Equipment trays in a drone's pod rest on the sills of 3 mm plywood bulkheads, which are too thin to take a screw from above, so this part gives two tapping screws of 2.9 mm a hold beside the sill: 6.5 mm from the bulkhead's face, 9 mm either side of the part's middle, reaching 6.5 mm below sill level. One tray slides across it with M3 button heads, 5.7 mm wide and 1.65 mm high, sticking out underneath on the middle line and in rows 18 and 44 mm either side of it. A tray loads it with up to 10 N, and 240 are needed a year, four to a drone.

Four places need this hold, and only one has screw heads sliding over it. I give every block the groove, so there is a single part. The groove is 9 mm wide and 2.5 mm deep, which clears the heads by 1.6 mm each side and 0.8 mm below.

The block is 27 mm wide, 12.8 mm deep and 14 mm high, with its top level with the sill. At that width the heads 18 mm out pass its ends with 1.6 mm to spare. One long side is bonded to the bulkhead. That face has about 355 mm², so 10 N is 0.03 MPa on the glue; the height is there for the screws.

Their holes are 2.2 mm wide and 9 mm deep, which leaves 2.5 mm under the tips for chips. PA12 takes a tapping screw well and can be driven again after service. Printing makes the groove and both holes in one step, and the part is left unpainted.

CAD program (OpenSCAD, mm):

```openscad
// Tray block. Bonded to a bulkhead, level with its sill, which is z = 0.

$fn = 96;
eps = 0.01;

PLY = 3;
SEAT = 0.2;  // a bonded seat in plywood or a printed piece is this much wider
PILOT = 2.2;  // hole for a 2.9 tapping screw
TRAY_SCREW_X = 9;
TRAY_SCREW_Y = 8;
TRAY_GROOVES = [[-60, -13.5], [-4.5, 4.5], [13.5, 60]];  // x of the ways for the screw heads under a tray: the middle one is cut here, the outer two lie beside the block
GROOVE_DEPTH = 2.5;

TRAY_SCREWS = [[-TRAY_SCREW_X, 0], [TRAY_SCREW_X, 0]];

width = 2 * TRAY_GROOVES[2][0];
depth = 2 * TRAY_SCREW_Y - PLY - SEAT;
height = 14;
pilot_depth = 9;  // below the sill

// A box between the given limits.
module block(x, y, z) {
    translate([x[0], y[0], z[0]])
        cube([x[1] - x[0], y[1] - y[0], z[1] - z[0]]);
}

difference() {
    block([-width / 2, width / 2], [-depth / 2, depth / 2], [-height, 0]);

    block(TRAY_GROOVES[1], [-depth / 2 - eps, depth / 2 + eps], [-GROOVE_DEPTH, eps]);

    for (p = TRAY_SCREWS)
        translate([p[0], p[1], -pilot_depth])
            cylinder(d = PILOT, h = pilot_depth + eps);
}
```
